Design the innermost of four conductors in a busway elbow: 1,600 A, 1,000 V, one per elbow, 2,000 a year.

All sizes run from the point where the legs' middle planes cross. Along each leg the bar's own middle plane lies 7.5 mm toward the inside of the bend. It is wrapped in 0.5 mm of film. A steel wall lies against the film and turns the corner at 9.5 mm radius; from 203 mm it opens away at 50 degrees.

At each end the bar becomes a blade, 144 x 4 mm, with its middle plane 37.5 mm inside. It must run straight from 280 mm on. There it lies between two copper contact plates that start at 298 mm, with a 2.6 mm bevel, and needs at least 30 mm of flat lap. A 48 mm square washer is centred at 360 mm, and the blade must not touch it. The room is at 35 °C, and the bar may rise 70 K.

A bar of one section from blade to blade needs no weld or joint, so I keep 144 x 4 mm throughout. In copper, about 664 mm long, it has 26 µΩ when hot and loses 1,600² × 26 µΩ = 66 W. Aluminium would lose 1.6 times as much. The bar is cut from flat bar, bent and tinned.

The corner has 10 mm inside radius, which leaves the 0.5 mm film between bar and wall. The 30 mm shift to the blade's plane happens between 210 and 262 mm. That gives two easy 30 degree bends of 6 mm inside radius, starts after the wall has opened, and ends before 280 mm.

The blade stops at 334 mm: 2 mm short of the washer, with 334 - 298 - 2.6 = 33.4 mm of flat lap. The long edges are rounded at 1 mm so that they don't cut the film.

CAD program (CadQuery, mm):

```python
"""Bar L3."""

import math

import cadquery as cq

HEIGHT = 160
SHEET = 1.5
CORNER_R = 8  # inside the inner web; wraps, bars and outer web are concentric with it
STRIP_H = 6
POLES = ["L3", "L2", "L1", "N"]  # from the inside of the bend
BAR_T, BAR_EDGE_R, FILM = 4, 1, 0.5
PITCH, FAN_START, FAN_END, FAN_R = 25, 210, 262, 8
BLADE_END = 334
LAYER = BAR_T + 2 * FILM
STACK = len(POLES) * LAYER
BAR_H = HEIGHT - 2 * (SHEET + STRIP_H + FILM)
CORNER = STACK / 2 + SHEET + CORNER_R  # station of the corner's centre
BLADES = [(i - (len(POLES) - 1) / 2) * PITCH for i in range(len(POLES))]


def route(offset, spread, start, stop, end, radius):
    """Corners and radii of a middle line in plan: at offset in the housing, at spread at both ends."""
    leg = [(-end, spread), (-stop, spread), (-start, offset)]
    return leg + [(offset, offset)] + [(y, x) for x, y in reversed(leg)], [radius, radius, CORNER + offset, radius, radius]


def bar_route(pole, end=BLADE_END):
    return route(BLADES[pole] * LAYER / PITCH, BLADES[pole], FAN_START, FAN_END, end, FAN_R)


def middle_line(points, radii):
    """A polyline in plan with an arc at each corner."""
    path = cq.Workplane("XY").moveTo(*points[0])
    for before, corner, after, radius in zip(points, points[1:], points[2:], radii):
        corner = cq.Vector(*corner)
        back = (cq.Vector(*before) - corner).normalized()
        ahead = (cq.Vector(*after) - corner).normalized()
        reach = radius / math.tan(back.getAngle(ahead) / 2)
        start, end = corner + back * reach, corner + ahead * reach
        path = path.lineTo(start.x, start.y).tangentArcPoint((end.x, end.y), relative=False)
    return path.lineTo(*points[-1])


def strip(points, radii, section):
    """A section swept along a middle line."""
    return (
        cq.Workplane("YZ", origin=(*points[0], 0))
        .placeSketch(section)
        .sweep(middle_line(points, radii), transition="transformed")
    )


pole = 0

section = cq.Sketch().rect(BAR_T, BAR_H).vertices().fillet(BAR_EDGE_R).reset()

result = strip(*bar_route(pole), section)
```
